If a painting robot's arm overruns at full speed, something cheap has to give way before the castings do. That is this part's only job. There is one at each end of the shoulder's travel, so 800 a year plus spares.

It stands in a ductile iron seat with a hole 10 mm across and 9 deep. In the tighter of the two places the seat is the floor of a round well of 32 mm diameter. The arm brings a flat face down square to it, and must touch first when that face is 38 mm above the seat. The blow holds 730 J. The arm has room for about 14 mm more travel, and the castings should see no more than 70 kN. Until then the part must stay put in any position of the arm. Fitters replace it after one blow.

730 J over 14 mm means 52 kN on average, so I need a metal that flows at a steady, low stress. 1050-H14 aluminium yields at roughly 110 MPa. A 22 mm cylinder starts to give at 380 mm² × 110 = 42 kN and ends near 66 kN as it spreads. That is under the 70 allowed only if the stress stays at 110, and it won't quite: the metal hardens as it is squashed, and friction holds its ends. With a tenth more stress it takes the 730 J in 13 mm and ends at 70 kN, with nothing in hand. If the stress starts at 110 and climbs by a fifth over the stroke, as hardening may well make it, the slug as drawn ends at 75 kN and misses the limit.

It is 38 mm high, as the gap demands. At 24 mm after the blow its mean diameter is 22 × √(38/24) = 27.7 mm, so it still has room in the 32 mm well. The height is 1.7 times the diameter, short enough to squash and not fold.

A 10.04 mm tail, 8 long, presses into the hole and holds it in any position. Both ends are chamfered. It is turned from half-hard bar in one go. The energy it really takes has to be tested, and so has the force at the end. If the metal proves a tenth stiffer throughout, a 21 mm slug takes the 730 J in the full 14 mm and ends near 66 kN again. If the stress climbs by a fifth on the way instead, that slug still ends at 72 kN, so a thinner one alone won't do. Then I'd try full-hard bar, which has less hardening left in it: at a steady 150 MPa a 19 mm slug takes the 730 J in just under 14 mm and ends at 67 kN. It is twice as high as it is thick, so the test must also show that it doesn't fold.

The part in CadQuery (millimetres):

```python
"""Shoulder slug. Squashed by 14 mm, at 42 to 66 kN if its metal does not harden, it takes the 730 J of the outstretched arm, its load and its motor at full speed, and is then renewed"""

import cadquery as cq

LEAD_IN = 0.5
PRESS = 0.04
SHOULDER_SLUG_D = 22
SHOULDER_SLUG_H = 38
SLUG_TAIL = (10, 8)


def turned(profile):
    """Revolves a profile of (diameter, z) about the Z axis."""
    half = [(d / 2, z) for d, z in profile]
    return cq.Workplane("XZ").polyline(half).close().revolve(360, (0, 0), (0, 1))


def tailed_slug(d, height, tail, length):
    return [(0, -length), (tail - 1, -length), (tail + PRESS, LEAD_IN - length), (tail + PRESS, 0), (d, 0), (d, height - 1), (d - 2, height), (0, height)]


def shoulder_slug_profile():
    return tailed_slug(SHOULDER_SLUG_D, SHOULDER_SLUG_H, *SLUG_TAIL)


profile = shoulder_slug_profile()

result = turned(profile)
```
